- Closes the top of a 12-tonne bottle jack, guides its ram and clamps its oil shell.
- Datum: the cylinder's top end. The cylinder has an M50 x 1.5 thread, 13.5 mm long, with a 48 mm relief over the first 3 mm.
- The cylinder must be pressed down onto its washer with about 44 kN. Its foot sits in the base by an M54 x 1.5 thread, so the nut's torque screws it down.
- The shell stands on a rubber gasket 3 mm thick. With that squeezed by 20%, the shell's top is 2 mm below the datum, with a 54.4 mm opening. A gasket 1.5 mm thick, 54 to 60.2 mm in diameter, lies on it and wants 20% squeeze.
- The ram is 31.9 mm and slides 122 mm. It brings side load, and must be wiped and sealed against tank oil.
- Air over the piston leaves the cylinder by a 1.5 mm hole, 2.2 mm below the datum, and must reach the tank.
- A 44.7 mm piston may strike the underside at full lift.
- The lowered saddle is 19 mm above the datum.
- Outdoors; 50,000 a year.

One face does the setting here: the nut's roof seats on the cylinder's end. The flange's underside lies 0.8 mm below that roof, which leaves 1.2 mm for the 1.5 mm gasket, exactly the 20% asked. Further tightening goes into the cylinder and its washer, not into the rubber.

The clamping force needs a strong hexagon, so I forge it in C45 with 50 mm across flats, and turn the rest. The forging has 4° of draft on the hexagon and 1.2 mm of stock on the turned faces.

A 32 mm bore, 12 mm long, guides the ram. In it a groove 35.9 mm in diameter takes a 2.5 mm O-ring and squeezes it by a fifth. The 61 mm flange covers the gasket, and the 54 mm skirt centres the shell.

The thread ends in a relief 3.15 mm wide. Air from the cylinder collects there and leaves through a 2 mm hole in the skirt.

The model, in FreeCAD:

```python
"""Top nut. Its roof seats on the cylinder's end, with the gaskets squeezed by a fifth. Tightened to 300 Nm, it also drives the cylinder onto its washer.

Z = 0 is the flange's underside, 0.8 mm below the cylinder's top end. SHELL_TOP, ROOF and NUT_Z are heights above the base's underside."""

import math

import FreeCAD as App
import Part
from FreeCAD import Vector

STROKE = 122
FLOOR = 17  # the base's thickness under the cylinder's washer
TOP_THREAD = 50
SHELL_TOP = 168
UPPER_GASKET_T = 1.5
SQUEEZE = 0.2
FLANGE_D = 61
FLANGE_H = 4.3
NUT_AF = 50
NUT_H = 12.8
SKIRT_D, SKIRT_L, NUT_GROOVE_Z, VENT_D, VENT_Z = 54, 12, 3, 2, -2.5
RAM_D = 32
PISTON_H = 31
ROOF = FLOOR + PISTON_H + STROKE
NUT_Z = SHELL_TOP + UPPER_GASKET_T * (1 - SQUEEZE)
RELIEF_W = 3.15


def turned(*profile):
    """Revolves a profile of (diameter, z) points about Z."""
    points = [Vector(d / 2, 0, z) for d, z in profile]
    face = Part.Face(Part.makePolygon(points + points[:1]))
    return face.revolve(Vector(0, 0, 0), Vector(0, 0, 1), 360)


def disc(d, z0, z1):
    return Part.makeCylinder(d / 2, z1 - z0, Vector(0, 0, z0))


def polar(r, angle, z=0):
    a = math.radians(angle)
    return Vector(r * math.cos(a), r * math.sin(a), z)


def tapered_hexagon():
    corner_r = 3
    centre_r = (NUT_AF / 2 - corner_r) / math.cos(math.radians(30))
    top_r = corner_r - (NUT_H - FLANGE_H) * math.tan(math.radians(4))
    outlines = []
    for r, z in ((corner_r, FLANGE_H), (top_r, NUT_H)):
        corners = []
        for angle in range(0, 360, 60):
            centre = polar(centre_r, angle, z)
            corners.append(Part.Arc(*[centre + polar(r, angle + turn) for turn in (-30, 0, 30)]))
        edges = []
        for corner, following in zip(corners, corners[1:] + corners[:1]):
            edges.append(corner.toShape())
            edges.append(Part.LineSegment(corner.EndPoint, following.StartPoint).toShape())
        outlines.append(Part.Wire(edges))
    return Part.makeLoft(outlines, True, True)


NUT_ROOF, NUT_GROOVE_D = ROOF - NUT_Z, RAM_D + 3.9
NUT_RELIEF_Z = NUT_ROOF - RELIEF_W
NUT_SKIRT = [(SKIRT_D - 1, -SKIRT_L), (SKIRT_D, 0.5 - SKIRT_L), (SKIRT_D, 0), (FLANGE_D - 1, 0), (FLANGE_D, 0.5), (FLANGE_D, FLANGE_H)]
NUT_CROWN = [(NUT_AF + 10, FLANGE_H), (NUT_AF + 10, NUT_H - 2.5), (NUT_AF - 4, NUT_H)]

hexagon = tapered_hexagon().common(turned((0, FLANGE_H), *NUT_CROWN, (0, NUT_H)))
body = turned((0, -SKIRT_L), *NUT_SKIRT, (0, FLANGE_H)).fuse(hexagon).removeSplitter()

# the foot of the hexagon, inside the flange's rim
foot = [
    edge
    for edge in body.Edges
    if all(abs(v.Z - FLANGE_H) < 0.1 and math.hypot(v.X, v.Y) < FLANGE_D / 2 - 0.1 for v in edge.Vertexes)
]
body = body.Solids[0].makeFillet(2, foot)

# vents the room over the piston to the reservoir
vent = Part.makeCylinder(VENT_D / 2, SKIRT_D, Vector(0, 0, VENT_Z), Vector(1, 0, 0))

result = (
    body
    .cut(disc(TOP_THREAD, -SKIRT_L, NUT_RELIEF_Z))  # M50 x 1.5
    .cut(disc(TOP_THREAD + 0.3, NUT_RELIEF_Z, NUT_RELIEF_Z + RELIEF_W))
    .cut(turned((0, NUT_ROOF), (RAM_D + 1, NUT_ROOF), (RAM_D, NUT_ROOF + 0.5), (RAM_D, NUT_H), (0, NUT_H)))
    .cut(disc(NUT_GROOVE_D, NUT_GROOVE_Z, NUT_GROOVE_Z + RELIEF_W))  # for an O-ring 31.5 x 2.5
    .cut(vent)
    .removeSplitter()
)
Part.show(result)
```
